A robot finger's middle link is two identical pieces that meet on its mid-plane; this is one of them. It spans two parallel joints 27 mm apart, each turning ±90° with stops at ±92°. Sizes along the axes count from the mid-plane. At the near joint the link turns with a 3 mm pin, 14 long, between bushes that end at 4.45; there the last link has a stop tooth 1.4 wide, 3.3 from the axis, reaching in to 3.4. Seen from outside, the tooth is centred 50° clockwise of that link's line toward the fingertip, with 20° between the centres of its round ends. A 0.8 mm cord with an eye 1.1 thick pulls this piece at 5.6 mm radius with up to 228 N, and in some fingers a rope with a 2 mm ball pulls beside it. At the far joint the next hub is 13 mm across and ends at 4.4, with a groove 1.6 wide and 1.2 deep for a like tooth, 3.3 from the axis, and a ring of 4.25 mm inner radius from 3.9 to 5.85; its pin needs a 4.5 × 3 mm bush. Ropes and a sensor lead pass inside. Fingers stand 27 mm apart. 2,000 are made yearly.

Because the link opens on its mid-plane, a cutter reaches the bush's seat from inside. Each piece is milled from 7075, and the same piece turned over closes it: a 1.5 mm peg and an M1.6 screw on one side meet a hole and a thread on the other. The closed link is 16 × 13 mm and hollow, with a 5.2 mm channel between the screws. No end mill can cut a sharp upright inner corner, so each has a radius: 1 mm, for a 2 mm cutter, at the four in the hollow between hub and screws and at three beside the rope's drum.

The cord's eye goes over a 2.2 mm bollard in the hub, behind a nose of 2.2 mm radius. At 228 N, pulling 0.7 mm from its root, the bollard bends with about 150 MPa. Beside this lane lie the rope's drum and a pocket for its ball.

The hub ends at 4.4 mm, so the bushes take the thrust with 0.05 mm of play a side. A groove in it takes the last link's stop tooth. The fork's cheek is 2 mm thick. Its boss, 4.1 mm in radius, fits inside the next hub's ring and holds the bush in a blind 4.48 mm seat, with a like tooth beside it.

The part in CadQuery (millimetres):

```python
"""Middle link half."""

from math import acos, cos, degrees, radians, sin
import cadquery as cq

PITCH = {1.6: 0.35, 2: 0.4, 2.5: 0.45, 3: 0.5, 4: 0.7, 5: 0.8, 12: 1}
CLEAR = {1.6: 1.8, 2: 2.2, 2.5: 2.7, 3: 3.4, 4: 4.5, 5: 5.3, 6: 6.6, 12: 12.2}
HEAD = {1.6: 3, 2: 3.8, 2.5: 4.5, 3: 5.5, 4: 7, 6: 10}  # ISO 4762
LEAD_IN = 0.3
CORD = 0.8
BOLLARD_D, BAY_R, NOSE_R, HEEL_R = 2.2, 2.2, 2.2, 0.8
BALL_POCKET = 2.1
BALL_SLOT = 1.05
SLIP_BORE = 3.02
BUSH_L = 3
BUSH_SEAT = 4.48
END_PLAY = 0.05
MIDDLE = 27
LINK_W, LINK_T, LINK_EDGE, CHEEK_T, LINK_WALL = 16, 13, 2, 2, 1.2
HUB_R, HORN_X, MOUTH = 6.5, 5.5, 9  # a cheek ends in two horns; the fork's mouth lies MOUTH before its axis
DRUM_R, KNUCKLE_DRUM_R = 5.6, 4.5  # to the middle of the cord
DISC_Z0, DISC_Z1, FORK_Z, CHEEK_Z = 3, 4.4, 4.6, LINK_W / 2 - CHEEK_T
BUSH_Z = DISC_Z1 + END_PLAY  # the bushes' ends take a joint's thrust
BOLLARD_R, BOLLARD_ANGLE = 4.5, 138  # in the part of a drum that the working cord never covers
CURL_Z = 1.4  # a curl cord's lane
HUB_BALL, BALL_LEDGE_Y = (DRUM_R + (BALL_SLOT - CORD) / 2, -4.2), -1.2  # the knuckle's rope leaves the middle hub on a tangent
STOP_R, STOP_W, STOP_H, STOP_ARC, STOP_ANGLE, STOP_PLAY = 3.3, 1.4, 1.2, 10, -50, 0.1  # a tooth on each cheek runs in a groove of the hub
FLANK_X, DISC_END, SHOULDER_X, LAND_X = 7, 8.5, 10, 11.6
CORNER_R = 1  # of upright inner corners, for a 2 mm cutter
LINK_SCREW = (13.4, 4.3)
LAND_WALL, SCREW_SEAT_Z, LINK_TAP = 1.7, 6.2, 4.4  # LAND_WALL: from a screw's axis to the channel
PEG_D, PEG_H, PEG_STEP = 1.5, 0.8, 3.2
TRAVEL = 92  # to the stops; at work the controller stays 2 short of them


def polar(r, angle):
    return r * cos(radians(angle)), r * sin(radians(angle))


def level(z, x=0, y=0):
    return cq.Workplane("XY", origin=(x, y, z))


def revolved(profile):
    return cq.Workplane("XZ").polyline(profile).close().revolve(360, (0, 0), (0, 1))


def bore(d, depth):
    """The room of a hole above z = 0, with a lead-in."""
    r = d / 2
    return revolved([(0, 0), (r + LEAD_IN, 0), (r, LEAD_IN), (r, depth), (0, depth)])


def tapped(d, depth):
    """The room of a blind thread above z = 0, with its tap drill two pitches deeper."""
    r, core, end = d / 2, (d - PITCH[d]) / 2, depth + 2 * PITCH[d]
    return revolved([(0, 0), (r, 0), (r, depth), (core, depth), (core, end), (0, end)])


def arc_slot(plane, r, middle, half_angle, width):
    a0, a1, w = middle - half_angle, middle + half_angle, width / 2
    cap0 = cq.Vector(*polar(r, a0)) + cq.Vector(*polar(w, a0 - 90))
    cap1 = cq.Vector(*polar(r, a1)) + cq.Vector(*polar(w, a1 + 90))
    return (
        plane.moveTo(*polar(r + w, a0))
        .threePointArc(polar(r + w, middle), polar(r + w, a1))
        .threePointArc(cap1, polar(r - w, a1))
        .threePointArc(polar(r - w, middle), polar(r - w, a0))
        .threePointArc(cap0, polar(r + w, a0))
        .close()
    )


GROOVE_W = STOP_W + 2 * STOP_PLAY
GROOVE_ARC = STOP_ARC + TRAVEL - degrees(STOP_PLAY / STOP_R)

half, inside, drum_r = LINK_T / 2, LINK_T / 2 - LINK_WALL, DRUM_R - CORD / 2
bollard = polar(BOLLARD_R, -BOLLARD_ANGLE)


def bay_corner(radius):
    """How far round the drum from the bollard a corner of its bay begins, if it has this radius."""
    centre = drum_r - radius
    return degrees(acos((centre**2 + BOLLARD_R**2 - (radius + BAY_R) ** 2) / (2 * centre * BOLLARD_R)))


def bayed_drum(height):
    """A drum with a bay for the bollard. The cord runs into the bay over its round nose."""
    middle, rim, bay = -BOLLARD_ANGLE, [], []
    for radius, way in ((NOSE_R, 1), (HEEL_R, -1)):
        angle = middle + way * bay_corner(radius)
        centre = cq.Vector(*polar(drum_r - radius, angle))
        rim.append(cq.Vector(*polar(drum_r, angle)))
        bay.append(centre + (cq.Vector(*bollard) - centre) * (radius / (BAY_R + radius)))
    drum = (
        level(0)
        .moveTo(rim[0].x, rim[0].y)
        .threePointArc(polar(-drum_r, middle), rim[1])
        .tangentArcPoint(bay[1], relative=False)
        .threePointArc(polar(BOLLARD_R - BAY_R, middle), bay[0])
        .tangentArcPoint(rim[0], relative=False)
        .close()
        .extrude(height)
    )
    return drum.union(level(0, *bollard).circle(BOLLARD_D / 2).extrude(height))


# half a bar, ending in a cheek with two horns about the fork's axis
outline = (
    level(0)
    .moveTo(MIDDLE + HORN_X, half)
    .lineTo(SHOULDER_X, half)
    .lineTo(SHOULDER_X, -half)
    .lineTo(MIDDLE + HORN_X, -half)
    .threePointArc((MIDDLE + HUB_R, 0), (MIDDLE + HORN_X, half))
    .close()
    .extrude(LINK_W)
)
bar = (
    cq.Workplane("YZ", origin=(SHOULDER_X, 0, 0))
    .rect(LINK_T, LINK_W)
    .extrude(MIDDLE + HUB_R + 1 - SHOULDER_X)
    .edges("|X")
    .fillet(LINK_EDGE)
    .intersect(outline)
    .cut(level(0, MIDDLE - MOUTH).box(MOUTH + LINK_T, 2 * LINK_T, CHEEK_Z, centered=(False, True, False)))
)

# the fixed drum with the stop's tooth, and the room for its bush
drum = (
    level(FORK_Z, MIDDLE)
    .circle(KNUCKLE_DRUM_R - CORD / 2)
    .extrude(CHEEK_Z - FORK_Z)
    .union(arc_slot(level(FORK_Z, MIDDLE), STOP_R, STOP_ANGLE, STOP_ARC, STOP_W).extrude(-STOP_H))
)
seat = bore(BUSH_SEAT, BUSH_Z + BUSH_L - FORK_Z).translate((MIDDLE, 0, FORK_Z))

# the channel, narrower along the thick stretch of wall that takes screw and peg
screw_x, screw_y = LINK_SCREW
peg_x = screw_x + PEG_STEP
land0, land1, land_y = LAND_X, MIDDLE - MOUTH, screw_y - LAND_WALL
side = [(0, inside), (land0, inside), (land0, land_y), (land1, land_y), (land1, inside), (MIDDLE, inside)]
hollow = (
    level(0)
    .polyline(side + [(x, -y) for x, y in reversed(side)])
    .close()
    .extrude(CHEEK_Z)
    .edges("|Z")
    .fillet(CORNER_R)
)

disc = (
    level(DISC_Z0)
    .moveTo(0, -half)
    .lineTo(SHOULDER_X, -half)
    .lineTo(SHOULDER_X, -inside)
    .lineTo(DISC_END, -inside)
    .lineTo(DISC_END, inside)
    .lineTo(SHOULDER_X, inside)
    .lineTo(SHOULDER_X, half)
    .lineTo(0, half)
    .threePointArc((-HUB_R, 0), (0, -half))
    .close()
    .extrude(DISC_Z1 - DISC_Z0)
    .edges("|Z")
    .filter(lambda e: abs(e.Center().x - DISC_END) < 0.01)
    .fillet(CORNER_R)
)

# behind the curl cord's lane lie the drum of the knuckle's rope and the slotted ledge for its ball
ledge = (
    level(CURL_Z)
    .moveTo(drum_r, 0)
    .threePointArc(polar(drum_r, 135), (0, -drum_r))
    .lineTo(0, -half)
    .lineTo(SHOULDER_X, -half)
    .lineTo(SHOULDER_X, -inside)
    .lineTo(DISC_END, -inside)
    .lineTo(DISC_END, BALL_LEDGE_Y)
    .lineTo(drum_r + BALL_SLOT, BALL_LEDGE_Y)
    .lineTo(drum_r + BALL_SLOT, HUB_BALL[1])
    .lineTo(drum_r, HUB_BALL[1])
    .close()
    .extrude(DISC_Z0 - CURL_Z)
    .edges("|Z")
    .edges(cq.selectors.NearestToPointSelector((DISC_END, -inside, (CURL_Z + DISC_Z0) / 2)))
    .fillet(CORNER_R)
    .union(level(CURL_Z, *bollard).circle(BOLLARD_D / 2).extrude(DISC_Z0 - CURL_Z))
    # where the drum meets the bollard's foot and the ledge
    .edges("|Z")
    .filter(lambda e: e.Center().x < 0.01 and e.Center().y > 0.01 - half)
    .fillet(CORNER_R)
)

link = (
    bar.union(level(0, FLANK_X).box(SHOULDER_X - FLANK_X, LINK_T, DISC_Z1, centered=(False, True, False)))
    .cut(hollow)
    .union(drum)
    .cut(seat)
    .union(disc)
    .union(ledge)
    .union(bayed_drum(CURL_Z))
    .cut(level(CURL_Z, *HUB_BALL).circle(BALL_POCKET / 2).extrude(BALL_POCKET))
    .cut(arc_slot(level(DISC_Z1), STOP_R, STOP_ANGLE, GROOVE_ARC / 1, GROOVE_W).extrude(-STOP_H))
    .cut(bore(SLIP_BORE, LINK_W))
    .union(level(0, peg_x, screw_y).circle(PEG_D / 2).extrude(-PEG_H))
)

# what is cut from a half so that it can be screwed to its twin, which is the same piece turned over
result = (
    link.cut(level(SCREW_SEAT_Z, screw_x, screw_y).circle(HEAD[1.6] / 2 + 0.1).extrude(LINK_W))
    .cut(level(0, screw_x, screw_y).circle(CLEAR[1.6] / 2).extrude(SCREW_SEAT_Z))
    .cut(tapped(1.6, LINK_TAP).translate((screw_x, -screw_y, 0)))
    .cut(level(0, peg_x, -screw_y).circle(PEG_D / 2 + 0.025).extrude(PEG_H + 0.3))
)
```
